This part forms the bow, belly and rear wall of a tracked firefighting robot's hull. Datum: floor, centreline, middle of the wheelbase; front is −y, mm.

- Joins two 3 mm steel side plates, inner faces 278 apart, watertight.
- Stays behind y = −363 and above z = 28. Rear wall's outer face at y = 232.
- Top edges press into the cover's foam: bow z = 158, rear z = 212.
- A 170 x 270 battery centred at y = 60 leaves through the belly. Its hatch has M5 screws at x ±98, y 60 ±36 and 60 ±148, and at x 0, y 60 ±148.
- Battery straps: M5 at x ±103, y −30 and 120.
- Drain: M12 at (0, −125).
- Rear wall, (x, z): 48.3 pipe (0, 172), its mount with four M6 at (±42, 172 ±18); M20 socket (108, 95); M12 vent (108, 62); M6 antenna (120, 186).
- Wet, outdoor use; 150 a year.

Three walls have to be watertight, so I fold them from one blank and leave seams only along the side plates. At 150 a year, laser and press brake need no tool. 2 mm S235 is cheap and welds straight to the steel sides; the hull is coated afterwards.

There are three bends with a 3 mm inside radius. The belly lies at z = 33, and the bow leans forward by 16 mm as it rises to z = 134.

Three 20 mm tabs on each edge reach through the side plates and set the position for welding.

The battery opening is 172 x 274, so the pack has 1 mm of room a side and 2 mm at each end. In 2 mm sheet an M5 thread would have only 2.5 turns. The ten hatch holes are therefore 6.4 mm, for pressed-in nuts, and the four strap holes take pressed-in studs. The pipe passes a 50 mm hole, and its mount takes the load through four 6.6 mm holes.

The part in FreeCAD (millimetres):

```python
"""Hull pan."""

from math import acos, atan2, cos, pi, sin, tan
import FreeCAD as App
import Part
from FreeCAD import Vector

Y = Vector(0, 1, 0)
SIDES = (1, -1)  # left, right
CLEAR = {3: 3.4, 4: 4.5, 5: 5.5, 6: 6.6, 8: 9}
THIN, THICK = 2, 3  # the usual sheet thicknesses
BEND_R = 3
HULL_IN = 139
RIM_GAP = 4
CLINCH_HOLE = {4: 5.4, 5: 6.4}
COVER_PLAY = 2
TAB_L = 20
BELLY_TAB_Y = (-250, -10, 190)
BELLY_Z = 33
RIM_Z = 158
SKIRT_Z = 134
DECK_Z = 218
NOSE_Y = -365
TAIL_Y = 235
BOW_Y = NOSE_Y + THIN + COVER_PLAY
STERN_Y = TAIL_Y - THICK
TRANSOM_Z = DECK_Z - THIN - RIM_GAP
HULL_PATH = [(BOW_Y, RIM_Z), (BOW_Y, SKIRT_Z), (-345, BELLY_Z), (STERN_Y, BELLY_Z), (STERN_Y, TRANSOM_Z)]  # (y, z) of the outer face: bow, belly, rear wall
SOCKET_XZ = (108, 95)
VENT_XZ = (108, 62)
ANTENNA_XZ = (120, 186)
DRAIN_XY, M12_HOLE = (0, -125), 12.3  # what a joint weeps runs out of the belly
BATTERY_Y = 60
HATCH_Y = BATTERY_Y
HATCH_OPENING = (172, 274)
HATCH_R = 5
HATCH_SCREWS = [*[(s * 98, HATCH_Y + v) for s in SIDES for v in (-148, -36, 36, 148)], *[(0, HATCH_Y + s * 148) for s in SIDES]]
STRAP_Y = (-30, 120)
STRAP_STUD_X = 103
PIPE_Z = 172
PIPE_D = 48.3
LUG_BOLTS = [(i * 42, j * 18) for i in SIDES for j in SIDES]


def outline(corners, x=0):
    """A face across the X axis from corners (y, z, radius)."""
    points = [Vector(x, v, w) for v, w, r in corners]
    ends = []
    for before, at, after, (v, w, r) in zip([points[-1], *points], points, [*points[1:], points[0]], corners):
        if not r:
            ends.append((at,))
            continue
        back, ahead = (before - at).normalize(), (after - at).normalize()
        half = acos(max(-1, back.dot(ahead))) / 2
        middle = (back + ahead).normalize()
        ends.append((at + back * (r / tan(half)), at + middle * (r / sin(half) - r), at + ahead * (r / tan(half))))
    edges = []
    for here, there in zip(ends, [*ends[1:], ends[0]]):
        if len(here) == 3:
            edges.append(Part.Arc(*here).toShape())
        edges.append(Part.LineSegment(here[-1], there[0]).toShape())
    return Part.Face(Part.Wire(edges))


def turns(path):
    """The angle of each bend of a folded strip, positive toward the metal's side."""
    ways = [atan2(b[1] - a[1], b[0] - a[0]) for a, b in zip(path, path[1:])]
    return [(b - a + pi) % (2 * pi) - pi for a, b in zip(ways, ways[1:])]


def strip_face(path, t, r, depth=0):
    """The corners, with their radii, of the face of a folded strip that lies depth (0 or t) to the left of its path."""
    ways = [atan2(b[1] - a[1], b[0] - a[0]) for a, b in zip(path, path[1:])]
    corners = []
    for (u, v), way, turn in zip(path, [ways[0], *ways], [0, *turns(path), 0]):
        reach, radius = depth / cos(turn / 2), (r + t - depth if turn > 0 else r + depth) if turn else 0
        corners.append((u - reach * sin(way + turn / 2), v + reach * cos(way + turn / 2), radius))
    return corners


def folded(path, half, t=THIN, r=BEND_R):
    """A folded strip, 2 x half wide, with its section in the YZ plane."""
    section = outline(strip_face(path, t, r) + strip_face(path, t, r, t)[::-1], -half)
    return section.extrude(Vector(2 * half, 0, 0))


def tabs(half, places, z0, z1):
    """Tabs that reach through a side plate, on both edges of a flat strip that is 2 x half wide."""
    width = 2 * (half + THICK)
    return [Part.makeBox(width, TAB_L, z1 - z0, Vector(-width / 2, y - TAB_L / 2, z0)) for y in places]


pan = folded(HULL_PATH, HULL_IN)
pan = pan.fuse(tabs(HULL_IN, BELLY_TAB_Y, BELLY_Z, BELLY_Z + THIN)).removeSplitter()

width, length = HATCH_OPENING
opening = Part.makeBox(width, length, THIN, Vector(-width / 2, HATCH_Y - length / 2, BELLY_Z))
opening = opening.makeFillet(HATCH_R, [e for e in opening.Edges if e.BoundBox.ZLength > THIN / 2])
cuts = [opening]

belly_holes = [(CLINCH_HOLE[5], at) for at in HATCH_SCREWS]
belly_holes += [(5, (s * STRAP_STUD_X, y)) for s in SIDES for y in STRAP_Y]
belly_holes.append((M12_HOLE, DRAIN_XY))
for d, (x, y) in belly_holes:
    cuts.append(Part.makeCylinder(d / 2, THIN, Vector(x, y, BELLY_Z)))

for d, (x, z) in ((PIPE_D + 1.7, (0, PIPE_Z)), (20.3, SOCKET_XZ), (M12_HOLE, VENT_XZ), (CLEAR[6], ANTENNA_XZ), *[(CLEAR[6], (u, PIPE_Z + v)) for u, v in LUG_BOLTS]):
    cuts.append(Part.makeCylinder(d / 2, THIN, Vector(x, STERN_Y, z), -Y))

result = pan.cut(cuts)
Part.show(result)
```
